The two legs of a foam cutter's wire bow, aluminium tubes 5 mm across, meet in this block and must stay insulated from each other, since they lie at the two ends of a heating wire on a 5 V supply. The front tube comes straight up and has an M2.5 thread in its top; the rear one comes in level from behind, with its axis 3 mm below that top, and ends 8 mm behind the front tube's axis, where it must not twist. The hot wire pulls the legs together with 2.7 N, 223 mm below, all the time. Two 1.2 mm leads come up between the tubes and leave to the left, under a 1 mm piano wire that carries them; ten a year, indoors.

Each joint bears a steady 2.7 x 223 = 600 N mm, so the tubes need deep, close seats in an insulating material. The block is PVC square bar, 10 x 10 x 22 mm, with milled seats of 5.05 mm for cement.

The front seat is 8 mm deep. Pressure at its edge is about 6 x 600 / (5 x 8²) = 11 MPa. PVC bears that at room temperature but may creep, so it needs a long test. The 2 mm roof above has a hole for an M2.5 screw into the tube.

The rear seat is 9 mm deep. A 1.45 mm cross hole takes a pressed 1.5 mm dowel through the tube, which keeps both legs in one plane.

Between the seats, a slot 3 mm wide and 6.5 mm deep takes the leads up to a 3 mm hole in the left side, where cement anchors them. The piano wire has its own 1.05 mm hole above, 5 mm deep.

The part in OpenSCAD (millimetres):

```openscad
// Head block. Joins and insulates the legs; the origin is on the front leg's axis
// at the block's underside, 8 mm below that leg's top. The leads enter at the left
// and turn down in a duct, where cement anchors them.

$fn = 96;
eps = 0.01;

CLEAR = 2.7;  // for M2.5
DOWEL_SEAT = 1.45;
EDGE = 0.3;  // chamfer at the mouths of the tube seats
LEG_HOLE = 5.05;
BLOCK = 10;  // section of the square bar
HEAD_L = 22;
HEAD_ROOF = 2;
ARM_END = 8;
HEAD_DOWEL = 12;  // behind the front leg
LEAD_HOLE = 3;
ENTRY_Y = 5.5;
DUCT_DEEP = 6.5;
DUCT_L = 4.5;
GUIDE_HOLE = 1.05;
GUIDE_Z = 8.2;
GUIDE_SEAT = 5;

// tube seat with a chamfered mouth at z = 0, going up
module leg_seat(deep) {
    r = LEG_HOLE / 2;
    rotate_extrude()
        polygon([
            [0, -eps], [r + EDGE + eps, -eps], [r, EDGE], [r, deep], [0, deep]
        ]);
}

module head() {
    difference() {
        translate([-BLOCK / 2, -BLOCK / 2, 0])
            cube([BLOCK, HEAD_L, BLOCK]);

        translate([0, 0, -eps])
            cylinder(d = CLEAR, h = BLOCK + 2 * eps);

        leg_seat(BLOCK - HEAD_ROOF);

        translate([0, HEAD_L - BLOCK / 2, BLOCK / 2])
            rotate([90, 0, 0])
                leg_seat(HEAD_L - BLOCK / 2 - ARM_END);

        // keeps both legs in one plane
        translate([0, HEAD_DOWEL, BLOCK / 2])
            rotate([0, 90, 0])
                cylinder(d = DOWEL_SEAT, h = BLOCK + 2 * eps, center = true);

        // duct
        translate([0, ENTRY_Y, -eps])
            linear_extrude(DUCT_DEEP + eps)
                hull()
                    for (x = [LEAD_HOLE - DUCT_L, 0])
                        translate([x, 0])
                            circle(d = LEAD_HOLE);

        // lead entry and guide seat; half a facet's turn keeps the entry within the duct's walls
        for (hole = [[BLOCK / 2, LEAD_HOLE, BLOCK / 2 - 1], [GUIDE_Z, GUIDE_HOLE, GUIDE_SEAT]])
            translate([-BLOCK / 2 - eps, ENTRY_Y, hole[0]])
                rotate([0, 90, 0])
                    rotate(180 / $fn)
                        cylinder(d = hole[1], h = hole[2] + eps);
    }
}

head();
```
